Your part is the one door at the end of this gate valve's vacuum body, used for service. It comes off every 80,000 cycles, with the valve still installed and 1 m free in front of it.

The door closes a welded flange, 474 x 196 mm with 12 mm corners, whose face is machined flat. Measured from the flange's centre, the opening is 410 x 132 mm. Twelve 9 mm through holes take M8 screws with nuts: five along each long side, at 0, ±100 and ±200 mm and 87 mm out, and one at each end, 226 mm out. The seal is an FKM O-ring of 350 mm bore and 4 mm cord.

Inside, a pivot bracket ends 3.5 mm short of the flange's face. The body holds 1e-9 mbar against 1 bar of air and is baked at 150 °C. Build rate is 120 a year.

A flat plate is enough here, since the air itself presses it shut with 0.1 x 424 x 146 = 6.2 kN. It is 10 mm thick. Across the 132 mm opening that gives 0.1 x 132² / 8 / (10² / 6) = 13 MPa and a bow of about 0.02 mm, far from the bracket 3.5 mm behind.

The flange is flat, so the groove is in the plate. It is 3 mm deep and squeezes the 4 mm cord by 25%. At 5.4 mm wide it has 16.2 mm² for a cord of 12.6 mm², which leaves room to swell in the bake. The groove's path is as long as the ring, so the ring lies in it unstretched. About 6 mm of land separates groove and screw holes, and the screws stay outside the vacuum.

The plate is milled from 304L, with the groove's floor finished along the ring.

The model, in build123d:

```python
"""Bonnet plate."""

from build123d import *

GAP, BODY_W, WALL, BEND_R = 40, 414, 5, 6
HOOD_DEPTH = 111
SHELL_DEPTH = GAP / 2 + WALL
BONNET_T = 10
BONNET_R = 12
BONNET_RIM = 30
BONNET_PITCH, BOLT_RIM = 100, 19
SEAL_RIM, BONNET_CORD, BONNET_GROOVE_W, BONNET_GROOVE_DEPTH = 5, 4, 5.4, 3
MOUTH_W = SHELL_DEPTH + HOOD_DEPTH
BONNET_L, BONNET_W = BODY_W + 2 * BONNET_RIM, MOUTH_W + 2 * BONNET_RIM
BONNET_BOLTS = [*[(k * BONNET_PITCH, s * (MOUTH_W / 2 + BOLT_RIM)) for s in (-1, 1) for k in range(-2, 3)],
                *[(s * (BODY_W / 2 + BOLT_RIM), 0) for s in (1, -1)]]
CLEAR = {2: 2.4, 3: 3.2, 4: 4.5, 5: 5.5, 6: 6.6, 8: 9}


def mouth(out):
    """Length, width and corner radius of a line so far outside the body's end, which is 414 x 136 mm and sits in the flange."""
    return BODY_W + 2 * out, MOUTH_W + 2 * out, BEND_R + WALL + out


with BuildPart() as plate:
    with BuildSketch():
        RectangleRounded(BONNET_L, BONNET_W, BONNET_R)
        with Locations(*BONNET_BOLTS):
            Circle(CLEAR[8] / 2, mode=Mode.SUBTRACT)
    extrude(amount=BONNET_T)
    with BuildSketch():
        RectangleRounded(*mouth(SEAL_RIM - BONNET_CORD / 2 + BONNET_GROOVE_W))
        RectangleRounded(*mouth(SEAL_RIM - BONNET_CORD / 2), mode=Mode.SUBTRACT)
    extrude(amount=BONNET_GROOVE_DEPTH, mode=Mode.SUBTRACT)

result = plate.part
```
